Outer link of a desktop robot arm; it carries the elbow servo and a two-finger claw. Datum: elbow axis y, x forward, z up.

- Servos: case 22.8 × 12.2 mm, 15.9 mm deep behind the ears, output 6.1 mm from one end, ear holes 27.8 mm apart for 2 mm screws.
- Elbow servo: output toward +y on the axis, short end back, ears seated at y = 6.6.
- Opposite, a pivot pin bears at y = −19; plain shank 4.5 × 5 mm.
- The fork outside has inner faces at y = ±20.6.
- Claw servo: output up at x = 80.5, y = 8.55, short end forward, ears' top face at z = −1.5.
- Idle finger: a 5 mm stub turns at x = 80.5, y = −8.55, between a spacer above and a screw head below, 9.2 mm apart.
- The claw lead, with a 7.5 × 2.5 mm plug, runs back to the elbow.
- Blocked elbow: 0.18 N m.
- Dry classrooms; 100 a year.

Two servos at right angles and a finger bearing have to sit in one light frame. It is printed in PLA with its top face on the bed, so that the claw servo's seats look up and come out clean. The lower rungs print as bridges over the windows, 15 mm long at most, and need no supports.

The frame is 38 mm wide at the root, which leaves 1.6 mm to the fork on each side, and 14.6 mm deep, with 2.4 mm plates. Even one plate alone has 2.4 × 14.6² / 6 = 85 mm³ of section modulus, so 0.18 N m bends it at 2.1 MPa.

The elbow servo drops in from above between two blocks, the claw servo from below. Ear screws go into 1.6 mm pilot holes. The two cross walls between the servos have windows 10.6 mm high for the lead and its plug.

The stub runs in a 5.3 mm bore, 8.8 mm long, which leaves 0.4 mm of end play. Behind the pivot pin a conical boss deepens the 4.7 mm glue hole to 5.2 mm.

The part in build123d (millimetres):

```python
"""Forearm."""

import math
from build123d import *

SERVO_L, SERVO_W = 22.8, 12.2
SERVO_UP = 6.8
SERVO_NOSE = 6.1  # output axis from the nearer end
SERVO_TAIL = SERVO_NOSE - SERVO_L
SERVO_MID = SERVO_NOSE - SERVO_L / 2
EAR_T = 2.5
EAR_PITCH = 27.8
EAR_HOLES = (SERVO_MID - EAR_PITCH / 2, SERVO_MID + EAR_PITCH / 2)
COLLAR_H = 4
SPLINE_H = 3
SPLINE_TOP = SERVO_UP + COLLAR_H + SPLINE_H
HORN_WEB = 1.2
HORN_FACE = SPLINE_TOP + HORN_WEB
SEAT_PLAY = 0.3  # round a servo case
PIVOT_PLAY = 0.3  # on the diameter of a plain bearing
GLUE_PLAY = 0.2
LEAD_IN = 0.3
PILOT_D, PILOT_DEPTH = 1.6, 6.2  # for the 2 mm thread-forming screws
PLATE = 2.4  # six beads
RUNG = 2
FORK_W = 46
HORN_SINK = 1
SERVO_SEAT = FORK_W / 2 - PLATE + HORN_SINK - HORN_FACE  # the elbow servo's ears bear here
SHANK_D = 4.5
FORE_W, NOSE_W, FORE_H = 38, 32.2, 14.6
FORE_BACK, FORE_WALL, FORE_CRANK, FORE_CRANK_L, NOSE_WALL, FORE_FRONT = -13.5, 22.7, 31.8, 5, 55.7, 93.6
NOSE_CHAMFER = 7
ELBOW_BLOCK_Y, CLAW_BLOCK_Y = -1.5, 0.6
CLAW_X, CLAW_SEAT = 80.5, -1.5  # the claw servo's ears bear under the blocks
IDLER_BOSS_D = 10
STUB_D = 5
PIN_BOSS_D, PIN_BOSS_H = 8, 2.8
GEAR_CENTRES = 17.1  # 0.2 over the tight mesh
PAD_Y = -GEAR_CENTRES / 2
SIDEWAYS, OVER = Rot(-90, 0, 0), Rot(180, 0, 0)
ELBOW_SERVO = Pos(0, SERVO_SEAT, 0) * SIDEWAYS * Rot(0, 0, 180)
CLAW_SERVO = Pos(CLAW_X, -PAD_Y, CLAW_SEAT - EAR_T)
LOW = (Align.CENTER, Align.CENTER, Align.MIN)
HIGH = (Align.CENTER, Align.CENTER, Align.MAX)


def across(y):
    """The plane at y whose sketch shows x and z, and which extrudes toward -y."""
    return Plane.XZ.offset(-y)


def span(a0, a1, b0, b1):
    """A rectangle between two pairs of limits."""
    return Face(Wire.make_polygon([(a0, b0), (a1, b0), (a1, b1), (a0, b1)]))


def pilot_hole():
    """A blind hole with a lead-in, from z = 0 down."""
    with BuildPart(mode=Mode.PRIVATE) as hole:
        Cylinder(PILOT_D / 2, PILOT_DEPTH, align=HIGH)
        Cone(PILOT_D / 2, PILOT_D / 2 + LEAD_IN, LEAD_IN, align=HIGH)
    return hole.part


def seat_mouth():
    """The lead-in of a servo's seat: two bevels from z = 0 down, where the ends of its case go in."""
    with BuildPart(mode=Mode.PRIVATE) as mouth:
        with BuildSketch(Plane.XZ):
            with Locations((SERVO_MID, 0)):
                Trapezoid(SERVO_L + 2 * (SEAT_PLAY + LEAD_IN), LEAD_IN, 45, rotation=180, align=(Align.CENTER, Align.MIN))
        extrude(amount=SERVO_W / 2 + SEAT_PLAY, both=True)
    return mouth.part


pilot, mouth = pilot_hole(), seat_mouth()
root, nose, top = FORE_W / 2, NOSE_W / 2, FORE_H / 2
crank_end = FORE_CRANK + FORE_CRANK_L
claw_back, claw_front = CLAW_X + SERVO_TAIL - SEAT_PLAY, CLAW_X + SERVO_NOSE + SEAT_PLAY
mitre = PLATE * math.tan(math.pi / 8)
with BuildPart() as arm:
    with BuildSketch():
        # Idle-side plate, running on round the nose
        Polygon((FORE_BACK, -root), (FORE_CRANK, -root), (crank_end, -nose), (FORE_FRONT - NOSE_CHAMFER, -nose), (FORE_FRONT, NOSE_CHAMFER - nose), (FORE_FRONT, CLAW_BLOCK_Y),
                (FORE_FRONT - PLATE, CLAW_BLOCK_Y), (FORE_FRONT - PLATE, NOSE_CHAMFER - nose + mitre), (FORE_FRONT - NOSE_CHAMFER - mitre, PLATE - nose),
                (crank_end, PLATE - nose), (FORE_CRANK, PLATE - root), (FORE_BACK, PLATE - root), align=None)
        # Horn-side plate, between the two cross walls
        Polygon((FORE_WALL, root - PLATE), (FORE_CRANK, root - PLATE), (crank_end, nose - PLATE), (NOSE_WALL, nose - PLATE), (NOSE_WALL, nose), (crank_end, nose), (FORE_CRANK, root), (FORE_WALL, root), align=None)
        add(span(FORE_BACK, FORE_BACK + PLATE, -root, SERVO_SEAT))
        add(span(FORE_WALL, FORE_WALL + PLATE, -root, root))
        add(span(NOSE_WALL, NOSE_WALL + PLATE, -nose, nose))
        add(span(NOSE_WALL, claw_back, CLAW_BLOCK_Y, -PAD_Y - SERVO_W / 2 - SEAT_PLAY))
        # Blocks for the elbow servo's ears
        add(span(FORE_BACK, -SERVO_NOSE - SEAT_PLAY, ELBOW_BLOCK_Y, SERVO_SEAT))
        add(span(SEAT_PLAY - SERVO_TAIL, FORE_WALL, ELBOW_BLOCK_Y, SERVO_SEAT))
    extrude(amount=top, both=True)
    # Windows for the claw lead leave two rungs of each cross wall
    for x, y0, y1 in ((FORE_WALL, PLATE - root, ELBOW_BLOCK_Y), (NOSE_WALL, PLATE - nose, CLAW_BLOCK_Y)):
        with BuildSketch(Plane.YZ.offset(x)):
            add(span(y0, y1, RUNG - top, top - RUNG))
        extrude(amount=PLATE, mode=Mode.SUBTRACT)
    # Blocks for the claw servo's ears, and the idle finger's bearing
    with BuildSketch(Plane.XY.offset(CLAW_SEAT)):
        add(span(NOSE_WALL, claw_back, CLAW_BLOCK_Y, nose))
        add(span(claw_front, FORE_FRONT, CLAW_BLOCK_Y, nose))
        add(span(CLAW_X - IDLER_BOSS_D / 2, CLAW_X + IDLER_BOSS_D / 2, -nose, PAD_Y))
        with Locations((CLAW_X, PAD_Y)):
            Circle(IDLER_BOSS_D / 2)
    extrude(amount=top - CLAW_SEAT)
    with Locations((CLAW_X, PAD_Y, top)):
        CounterSinkHole((STUB_D + PIVOT_PLAY) / 2, (STUB_D + PIVOT_PLAY) / 2 + LEAD_IN, counter_sink_angle=90)
    # Boss for the pivot pin
    with Locations(Pos(0, PLATE - root) * SIDEWAYS):
        Cone(PIN_BOSS_D / 2 + PIN_BOSS_H, PIN_BOSS_D / 2, PIN_BOSS_H, align=LOW)
    with Locations(across(-root)):
        CounterSinkHole((SHANK_D + GLUE_PLAY) / 2, (SHANK_D + GLUE_PLAY) / 2 + LEAD_IN, PLATE + PIN_BOSS_H, counter_sink_angle=90)
    # Lead-ins: the elbow servo comes in from above, the claw servo from below
    claw_seat = CLAW_SERVO * Pos(0, 0, EAR_T) * OVER
    with Locations(Pos(0, SERVO_SEAT - SERVO_W / 2, top) * Rot(0, 0, 180), claw_seat):
        add(mouth, mode=Mode.SUBTRACT)
    # Pilot holes for the ear screws
    with Locations(ELBOW_SERVO, claw_seat), Locations(*[(x, 0) for x in EAR_HOLES]):
        add(pilot, mode=Mode.SUBTRACT)

result = arm.part
```
